We need the aftmost length of a floating test model's round hull, one a year. Outside it is 190 mm, to scale. It runs 1,049 mm from the tail cone to a metal hinge ring. Distances are from the aft end, angles from the top.

Plugs and frames up to 177.7 mm across slide inside. They have radial M6 threads at 14, 342, 678 and 1,005 mm, each at 28 and 152 degrees to both sides. Heads may stand 0.5 mm proud at most. Rigid PVC seal rings are solvent-cemented into the bore.

At the keel, an M8 screw for a mooring bar passes at 342 mm. At 65 mm sits a drain bush, M10 x 1 with a 14 mm hexagon, which needs a flat seat.

It lives in fresh water and is tested at 0.1 bar from inside. When lifted it hangs from its forward end with about 15 kg spread along it.

The cemented rings settle the material: rigid PVC pipe. Stock metric sizes step from 180 to 200 mm, so a 200 x 11.9 mm pipe is bored from both ends, then turned to 190 mm outside, cut to 1,049 mm, drilled in a jig and painted.

Strength doesn't size the wall. 150 N at mid-length gives 79 N m, and over a section modulus of 155,000 mm3 that is 0.5 MPa. The screws do. A countersunk M6 head sinks 3.4 mm, so a 6 mm wall keeps 2.6 mm under it, where 4 mm would keep only 0.6. The bore is then 178 mm, which lets the 177.7 mm plugs slide. It has to be machined for that, as raw pipe strays by more than the 0.3 mm between them, and the plugs are turned last, to the bore as measured.

The sixteen screw holes are 6.6 mm, countersunk to 13.4, and the mooring screw's hole is 9 mm. The nine holes at 342 and 678 mm open into the space that is tested at 0.1 bar, so polyurethane is injected through them into the gap round the frames and their screws go in wet. The drain bush is screwed in with epoxy.

For the drain bush I rout an 18 mm spot face. The pipe falls away 0.43 mm across that width, so 0.5 mm of depth gives a full flat and leaves 5.5 mm of wall for the M10 x 1 thread. The hexagon's corners, 16.2 mm across, fit within it.

CAD program (CadQuery, mm):

```python
"""Stern tube. It is drawn with z running forward from its aft end and x toward its top; the stations below (names in _X) count from the hull's middle, which lies 1,650 mm forward of that end."""

import math
import cadquery as cq

HULL_L, HULL_D = 3700, 190
HULL_WALL = 6
HULL_R = HULL_D / 2
HULL_BORE = HULL_D - 2 * HULL_WALL
CONE_L = 200
TUBE_END = HULL_L / 2 - CONE_L
AFT_X = -595  # aft hinge ring
FRAME_X = (-1308, -972)
KEEL_PORT_X = -1585  # the bay is tested at 0.1 bar, and blown dry by that air, through a port in its keel
PORT_THREAD = 10
PORT_SPOT_D = 18
PORT_SPOT = 0.5
DECK_ANGLE = 28
KEEL_ANGLE = 180 - DECK_ANGLE
SCREW_ANGLES = (DECK_ANGLE, -DECK_ANGLE, KEEL_ANGLE, -KEEL_ANGLE)
MOORING_X = FRAME_X[0]
COUPLER_ROW = 50
BULKHEAD_ROW = 14
RING_T = 12
CLEAR = {6: 6.6, 8: 9}
SUNK_HEAD = 2.24  # ISO 10642, times the thread


def radial(radius, angle):
    """A workplane on a round piece that looks outward, with its x along the piece."""
    c, s = math.cos(math.radians(angle)), math.sin(math.radians(angle))
    return cq.Workplane(cq.Plane(origin=(radius * c, radius * s, 0), xDir=(0, 0, 1), normal=(c, s, 0)))


start, end = -TUBE_END, AFT_X - RING_T / 2
SCREW_ROWS = (-TUBE_END + BULKHEAD_ROW, *FRAME_X, AFT_X - COUPLER_ROW)

tube = cq.Workplane("XY").circle(HULL_R).circle(HULL_BORE / 2).extrude(end - start)

# keel port, with its spot face
tube = (
    tube.copyWorkplane(radial(HULL_R - PORT_SPOT, 180))
    .pushPoints([(KEEL_PORT_X - start, 0)])
    .circle(PORT_SPOT_D / 2)
    .cutBlind(HULL_WALL)
)
tube = (
    tube.copyWorkplane(radial(HULL_R - PORT_SPOT, 180))
    .pushPoints([(KEEL_PORT_X - start, 0)])
    .hole(PORT_THREAD, HULL_WALL + 1)
)

# countersunk hull screws
for angle in SCREW_ANGLES:
    tube = (
        tube.copyWorkplane(radial(HULL_R, angle))
        .pushPoints([(x - start, 0) for x in SCREW_ROWS])
        .cskHole(CLEAR[6], SUNK_HEAD * 6, 90, HULL_WALL + 1)
    )

# mooring screw
tube = (
    tube.copyWorkplane(radial(HULL_R, 180))
    .pushPoints([(MOORING_X - start, 0)])
    .hole(CLEAR[8], HULL_WALL + 1)
)

result = tube
```
